Two of these windows form opposite sides of a square sample cell and enclose the other two sides between them. We need 40,000 a year.

Datum: the middle of the window's inner face, at its foot.

1. Two side walls, each 1.25 mm thick, butt against the inner face. They cover it from 5 to 6.25 mm either side of the middle, from the foot to 43.75 mm up, and end flush with this part.
2. A flat floor plate joins the whole foot and is trimmed flush afterwards.
3. The inner face is 5 mm from the cell's axis. The cell, made within ±0.05 mm, needs at least 0.05 mm of play in a pocket 12.65 mm square, whose corners are rounded to a radius of up to 0.25 mm.
4. Light from 200 to 1,000 nm crosses the window. It must not glow.
5. It bears 3 bar from inside, and 100 N down on its top edge, where fingers also hold the cell.
6. It meets acetone, bleach and 121 °C steam.

Light at 200 nm and acetone together point to quartz glass. It must be the synthetic far-UV grade, as quartz glass melted from natural crystal can glow under ultraviolet light. The side walls' outer faces set the width at 12.5 mm, and their height sets the length at 43.75 mm.

Thickness is bounded by the pocket: with the tolerance and play taken off, two walls share 2.55 mm. I use 1.25 mm each. At 3 bar, a frame 11.25 mm between wall centres sees 0.3 x 11.25² / 12 = 3.2 N·mm per mm at its corners. That is 13.4 MPa with tension, against a strength of about 50 MPa; the 100 N alone gives about 7 MPa.

The inner face is one uninterrupted plane, so the side walls can be bonded to its margins by heat, without glue. Bevels are only on the outside: 0.3 mm along both long edges, to clear the pocket's corners, and 0.1 mm on the three outer edges of the rim, for fingers.

Plates are diced from sheet and polished; the outer face is finished on the joined cell.

The part in FreeCAD (millimetres):

```python
"""Wide window. Carries two of the cell's four upright bevels.

It lies on its outer face, z = 0, with the inner face up and the rim at +Y.
The brief's datum is at (0, -DEPTH / 2, WALL).
"""

import FreeCAD as App
import Part
from FreeCAD import Vector

PATH = 10                 # light path, both ways
WALL = 1.25               # windows and base
HEIGHT = 45
BEVEL = 0.3               # upright edges
RIM_BEVEL = 0.1           # breaks the rim's outer edge, where fingers hold the cell
WIDTH = PATH + 2 * WALL   # standard cuvette, for a sprung holder of 12.65 to 13
DEPTH = HEIGHT - WALL     # the windows stand on the base, the narrow pair between the wide pair

window = Part.makeBox(WIDTH, DEPTH, WALL, Vector(-WIDTH / 2, -DEPTH / 2, 0))
rim = [e for e in window.Edges
       if e.CenterOfMass.y > DEPTH / 2 - 0.01 and e.CenterOfMass.z < WALL - 0.01]
window = window.makeChamfer(RIM_BEVEL, rim)

section = Part.Face(Part.makePolygon([
    Vector(-WIDTH / 2 + BEVEL, -DEPTH / 2, 0),
    Vector(WIDTH / 2 - BEVEL, -DEPTH / 2, 0),
    Vector(WIDTH / 2, -DEPTH / 2, BEVEL),
    Vector(WIDTH / 2, -DEPTH / 2, WALL),
    Vector(-WIDTH / 2, -DEPTH / 2, WALL),
    Vector(-WIDTH / 2, -DEPTH / 2, BEVEL),
    Vector(-WIDTH / 2 + BEVEL, -DEPTH / 2, 0),
]))
window = window.common(section.extrude(Vector(0, DEPTH, 0))).removeSplitter()

result = window
Part.show(result)
```
